The front shell of a robot's pedestal is a 3 mm ABS skin with a broad flute down its middle, and at knee height it has to be held to a steel rib on the spine. The rib is 200 mm wide, 30 mm high and 4.76 mm thick, leans back 17°, and has two 4.5 mm holes 55 mm to each side of the middle; measured square to its front face, the skin's inside is about 36 mm away at the middle, 52 mm at the holes and 66 mm near 100 mm out. The part must take a visitor's 50 N push or pull on the shell and show nothing on the outside, since all screws come from behind the rib; 60 a year are needed.

No screw may pierce the skin, so the part is glued to the shell and screwed to the rib. A strip 200 mm long, 24 mm high and just under 4 mm thick follows the flute, leaving 0.15 mm for adhesive. This spreads the load over a large area of thin ABS.

Two posts, 16 mm wide and 24 mm high, reach back to the rib at its holes. Each has a 5 mm hole, 9 mm deep, for an M4 threaded insert, so the shell can come off many times.

With 50 N sideways, each post takes 25 N at 52 mm, or 1.3 N m. Over a 16 x 24 mm section that is only 1.3 MPa.

It is printed in PETG lying on its side. The layers then run along the posts, and a pull on the shell does not peel them apart.

The part in CadQuery (millimetres):

```python
"""Knee saddle front."""

import math
import cadquery as cq

PEDESTAL = (
    (292, 155, -127, -56, 21, 3.4, 3.0, 34, 8),
    (338, 153, -145, -76, -5, 3.4, 3.0, 38, 13),
    (398, 151, -165, -96, -26, 3.4, 3.0, 42, 18),
    (458, 148, -178, -109, -39, 3.4, 3.0, 45, 22),
    (523, 145, -183, -113, -43, 3.4, 3.0, 47, 25),
    (598, 142, -180, -109, -36, 3.4, 3.0, 49, 26),
    (658, 140, -175, -101, -24, 3.4, 3.0, 50, 25),
    (718, 138, -166, -90, -9, 3.4, 3.0, 50, 21),
    (778, 141, -156, -76, 11, 3.4, 2.9, 51, 14),
    (838, 145, -144, -58, 45, 3.4, 2.8, 52, 6),
    (888, 150, -135, -40, 83, 3.4, 2.7, 53, 1),
    (922, 154, -130, -28, 108, 3.4, 2.6, 54, 0),
)
FORMED_WALL = 3
DRAFT = 1.5  # the sides lean in from the widest line
BOND = 0.15  # glue line
MEDIUM = 4.76
TUBE = 38.1
SPINE = ((-112, 528), (4, 898))  # y, z
RIB_Z = 598
FRONT_POST_X = 55
SADDLE, SADDLE_POST = (200, 24, 4), 16


def along(rows, z):
    """The row at z, on smooth curves through the given rows that never overshoot them; straight on past the ends."""
    rates = [[(v - u) / (b[0] - a[0]) for u, v in zip(a, b)] for a, b in zip(rows, rows[1:])]
    slopes = [rates[0], *([2 * p * q / (p + q) if p * q > 0 else 0 for p, q in zip(a, b)] for a, b in zip(rates, rates[1:])), rates[-1]]
    if not rows[0][0] < z < rows[-1][0]:
        k = 0 if z <= rows[0][0] else -1
        return [v + s * (z - rows[k][0]) for v, s in zip(rows[k], slopes[k])]
    k = sum(row[0] <= z for row in rows) - 1
    h = rows[k + 1][0] - rows[k][0]
    t = (z - rows[k][0]) / h
    return [(1 - t) ** 2 * ((1 + 2 * t) * a + t * h * p) + t * t * ((3 - 2 * t) * b + (t - 1) * h * q)
            for a, b, p, q in zip(rows[k], rows[k + 1], slopes[k], slopes[k + 1])]


def fluted(u, fullness, flute):
    return max(1 - abs(u) ** fullness, 0) ** (1 / fullness) * (1 - flute / 100 * (1 - u * u) ** 3)


def crest(fullness, flute):
    return max(fluted(k / 100, fullness, flute) for k in range(90))


def outer_point(rows, z, angle):
    _, half, front, mid, back, full_front, full_back, flute_front, flute_back = along(rows, z)
    c, s = math.cos(math.radians(angle)), math.sin(math.radians(angle))
    edge, fullness, flute = (back, full_back, flute_back) if s > 0 else (front, full_front, flute_front)
    u = c / (abs(c) ** fullness + abs(s) ** fullness) ** (1 / fullness)
    depth = (edge - mid) * fluted(u, fullness, flute) / crest(fullness, flute)
    return cq.Vector((half - math.tan(math.radians(DRAFT)) * abs(depth)) * u, mid + depth, z)


def skin_point(rows, z, angle, inset):
    """The point at height z that lies inset under the skin, square to it. Angle 0 is the left side, 90 the back."""
    level, point = z, outer_point(rows, z, angle)
    for _ in range(3):
        around = outer_point(rows, level, angle + 0.5) - outer_point(rows, level, angle - 0.5)
        normal = around.cross(outer_point(rows, level + 1, angle) - outer_point(rows, level - 1, angle)).normalized()
        point = outer_point(rows, level, angle) - normal * inset
        level = round(z + normal.z * inset, 2)
    return cq.Vector(point.x, point.y, z)


def loop(points):
    return cq.Edge.makeSpline(points, periodic=True, parameters=list(range(len(points) + 1)))


def section(rows, z, inset, count):
    return cq.Wire.assembleEdges([loop([skin_point(rows, z, 95 + 360 * k / count, inset) for k in range(count)])])


def levels(rows, low, high, step):
    """Heights from low to high, about a step apart as measured along the skin."""
    fine = [low + (high - low) * k / 200 for k in range(201)]
    run = [0]
    for a, b in zip(fine, fine[1:]):
        run.append(run[-1] + math.hypot(b - a, max(abs(p - q) for p, q in zip(along(rows, a)[1:5], along(rows, b)[1:5]))))
    count, table = max(round(run[-1] / step), 3), tuple(zip(run, fine))
    return [low, *(along(table, run[-1] * k / count)[1] for k in range(1, count)), high]


def skin(rows, inset, low, high, step, count):
    """The solid inside the surface that lies inset under a skin, between two heights."""
    return cq.Solid.makeLoft([section(rows, z, inset, count) for z in levels(rows, low, high, step)])


def spine_face(z):
    """The place of the spine's front face where its axis is at this height: z to the rear, y down."""
    (y0, z0), (y1, z1) = SPINE
    lean = math.degrees(math.atan2(y0 - y1, z1 - z0))
    axis = cq.Location((0, y0 + (y1 - y0) * (z - z0) / (z1 - z0), z), (1, 0, 0), lean - 90)
    return axis * cq.Location((0, 0, -TUBE / 2))


def pair(x, y=0):
    return [(-x, y), (x, y)]


def saddle(rows, seat, reach=55):
    """A strip bonded across a shell, with two posts that reach the frame, with holes for inserts."""
    length, height, thickness = SADDLE
    z = round(seat.toTuple()[0][2])
    room, hollow = (
        skin(rows, FORMED_WALL + inset, z - reach, z + reach, 0.4 * reach, 48).moved(seat.inverse)
        for inset in (BOND, thickness)
    )
    posts = cq.Workplane("XY").pushPoints(pair(FRONT_POST_X)).rect(SADDLE_POST, height).extrude(-120)
    return (
        cq.Workplane("XY")
        .rect(length, height)
        .extrude(-120)
        .cut(cq.Workplane(obj=hollow))
        .union(posts)
        .intersect(cq.Workplane(obj=room))
        .cut(cq.Workplane("XY").pushPoints(pair(FRONT_POST_X)).circle(5 / 2).extrude(-9))
    )


result = saddle(PEDESTAL, spine_face(RIB_Z) * cq.Location((0, 0, -MEDIUM)))
```
